The tool-roll motor of a small robot sits crosswise in the forearm and needs a mount that can be shifted to tension its belt. Use the motor's axis and flange face as datum.

Motor: 40 mm square, 0.33 kg, centring rim 30 mm across and 2 mm high, four M4 threads on a 46 mm circle at the corners. It passes through a 44 mm square window. The forearm gives two M3 threads, level with the flange face, 12 mm toward the elbow and 27 mm above and below the axis.

The driven pulley is 96 mm away toward the wrist, on a line that rises 5°. Allow 1 mm of movement each way along it. The 6 mm belt starts 10.3 mm above the flange face and pulls 36 N at peak. Each arm has one, so 1,000 a year.

A light motor and a 36 N belt need little metal: 2 mm DC01 sheet, laser-cut flat and zinc plated.

The plate follows the motor's 40 mm square and has a 30.3 mm hole for the rim, which centres the motor. From the middle, two arms 9 mm wide slant out to the forearm's threads, both on the elbow's side of the axis.

Each arm ends in a slot, 3.4 mm wide for an M3 screw and long enough for 1 mm of movement each way. The slots are cut at 5° to the forearm, parallel to the line between the pulleys. The motor therefore moves along the belt and doesn't drift sideways as it is tightened.

The M4 heads stand 4 mm above the plate, so they end 6 mm from the motor's face. The belt starts at 10.3 mm and passes freely.

The part in CadQuery (millimetres):

```python
"""J6 motor plate.

The motor's axis is Z; X points to the wrist and Y up.
The motor's flange face lies on z = 2, and z = 0 is the side toward the belt."""

import math
import cadquery as cq

CLEAR = {3: 3.4, 4: 4.5}
SQUARE, PILOT, PCD = 40, 30, 46
T = 2
MOTOR_ANGLE = 185  # from the joint's axis
TENSION_TRAVEL = 2
EARS = [(-12, -27), (-12, 27)]
EAR_WIDTH = 2 * 3 + 1 + T

plate = cq.Workplane("XY").rect(SQUARE, SQUARE).extrude(T).edges("|Z").fillet(3)

for x, y in EARS:
    ear = (
        cq.Workplane("XY")
        .center(x / 2, y / 2)
        .slot2D(math.hypot(x, y) + EAR_WIDTH, EAR_WIDTH, math.degrees(math.atan2(y, x)))
        .extrude(T)
    )
    plate = plate.union(ear)

# Slides on its slots to tension the belt.
result = (
    plate.faces(">Z")
    .workplane(origin=(0, 0, 0))
    .circle((PILOT + 0.3) / 2)
    .cutThruAll()
    .faces(">Z")
    .workplane(origin=(0, 0, 0))
    .polarArray(PCD / 2, 45, 360, 4)
    .circle(CLEAR[4] / 2)
    .cutThruAll()
    .faces(">Z")
    .workplane(origin=(0, 0, 0))
    .pushPoints(EARS)
    .slot2D(TENSION_TRAVEL + CLEAR[3], CLEAR[3], MOTOR_ANGLE)
    .cutThruAll()
)
```
